A hydraulic motor drives a track sprocket in gritty sludge, up to 20 m deep. Its shaft and its own seal must run in clean grease. This part closes the space round them.

Datum: the outer face of the 8 mm plate that carries the motor; outward positive.

- The motor's 82.55 mm spigot enters the plate's 82.75 mm hole from behind and ends flat at −2.
- Two M12 bolts, 106.4 mm apart on a level line, hold the motor.
- The turning hub has a hard sleeve of 50 mm diameter for a 50 × 68 × 7 mm lip seal, with a 67 mm rim from 18.5 to 21. From 21 outward the hub is 110 mm across.
- A brace lies 60 mm below the shaft's axis.
- Water pressure: 2 bar from outside.
- The seal must be central to the shaft. 60 a year.

The housing must hold a seal central and close the joint to the motor. I turn it from 304 round bar of 140 mm, as hollow bar of that size has too wide a bore for the seal's shoulder, and let the motor's own bolts clamp it, so the plate needs no further holes.

A pilot of 82.55 mm, 1.5 mm long, enters the same hole as the motor's spigot and centres the seal. It stops 0.5 mm short of the spigot. A groove 2.2 mm deep in its face holds a 65 × 3.5 mm O-ring, which is pressed to 2.7 mm: 23% squeeze.

The flange is 6 mm thick and 132 mm across for the bolts. Flats 92 mm apart clear the brace by 14 mm; the full circle would hit it.

The barrel is 76 mm outside, which leaves 4 mm round the 68 mm seal seat. The seat's shoulder lies at 10.5, so the seal ends 1 mm before the sleeve's rim. The barrel ends at 20, 1 mm short of the hub, and forms a labyrinth with the rim.

The part in FreeCAD (millimetres):

```python
"""Seal housing. The motor's two bolts hold it, and its pilot shares the motor's hole. It shuts the shaft and the motor's own seal in a room full of grease."""

import FreeCAD as App
import Part
from FreeCAD import Vector

CLEAR = {3: 3.2, 4: 4.5, 6: 6.6, 8: 9, 10: 11, 12: 13.5}
EDGE = 0.5
TRACK_Y = 151
FRAME_GAP = 84
INNER_T = 8
INNER_Y = TRACK_Y - FRAME_GAP / 2 - INNER_T
SEAL_SINK = 10.5
RUNNER_L = 11.5
DISC_T = 18
FLANGE_T = 12
SPIGOT_D = 82.55
SPIGOT_L = 6
MOTOR_BOLTS = 106.4
SHAFT_SHOULDER = 12
HUB_L = TRACK_Y + DISC_T / 2 - INNER_Y - SHAFT_SHOULDER
HUB_SEAL, SPIGOT_RING, SPIGOT_GROOVE_W, SPIGOT_RING_H = (50, 68), (65, 3.5), 4.7, 2.7  # the O-ring is squeezed 23% and fills 76%
HUB_RUNNER_Z = SHAFT_SHOULDER + HUB_L - DISC_T - FLANGE_T - RUNNER_L - INNER_T
HOUSING_D, HOUSING_BORE, HOUSING_PILOT, HOUSING_GAP = 76, 56, 1.5, 1
HOUSING_FLANGE_D, HOUSING_FLATS, HOUSING_T = 132, 92, 6
HOUSING_L, HOUSING_SEAT = HUB_RUNNER_Z + RUNNER_L - HOUSING_GAP, HUB_RUNNER_Z + RUNNER_L - SEAL_SINK
SPIGOT_GROOVE_DEPTH = SPIGOT_RING_H - (INNER_T - SPIGOT_L - HOUSING_PILOT)


def section(*corners):
    """A half section through (radius, z), to be revolved about Z."""
    points = [Vector(0, radius, z) for radius, z in corners]
    return Part.Face(Part.makePolygon(points + points[:1]))


def housing_corners():
    """The seal housing's bore from its mouth, as (radius, z): the seal's seat (H8) with its lead-in and shoulder."""
    seat = HUB_SEAL[1] / 2
    return [(seat + EDGE, HOUSING_L), (seat, HOUSING_L - EDGE), (seat, HOUSING_SEAT), (HOUSING_BORE / 2, HOUSING_SEAT)]


pilot, flange, barrel, groove = SPIGOT_D / 2, HOUSING_FLANGE_D / 2, HOUSING_D / 2, SPIGOT_RING[0] / 2
profile = section(*housing_corners(), (HOUSING_BORE / 2, -HOUSING_PILOT), (pilot - EDGE, -HOUSING_PILOT), (pilot, EDGE - HOUSING_PILOT), (pilot, 0), (flange, 0), (flange, HOUSING_T),
                  (barrel, HOUSING_T), (barrel, HOUSING_L - EDGE), (barrel - EDGE, HOUSING_L))
part = profile.revolve(Vector(0, 0, 0), Vector(0, 0, 1), 360)
part = part.common(Part.makeBox(2 * HOUSING_FLANGE_D, HOUSING_FLATS, 4 * HOUSING_L, Vector(-HOUSING_FLANGE_D, -HOUSING_FLATS / 2, -2 * HOUSING_L)))

base = Vector(0, 0, -HOUSING_PILOT)
ring = Part.makeCylinder(groove + SPIGOT_GROOVE_W, SPIGOT_GROOVE_DEPTH, base).cut(Part.makeCylinder(groove, SPIGOT_GROOVE_DEPTH, base))
part = part.cut(ring)

for x in (-MOTOR_BOLTS / 2, MOTOR_BOLTS / 2):
    part = part.cut(Part.makeCylinder(CLEAR[12] / 2, 2 * HOUSING_L, Vector(x, 0, -HOUSING_L)))

result = part
Part.show(result)
```
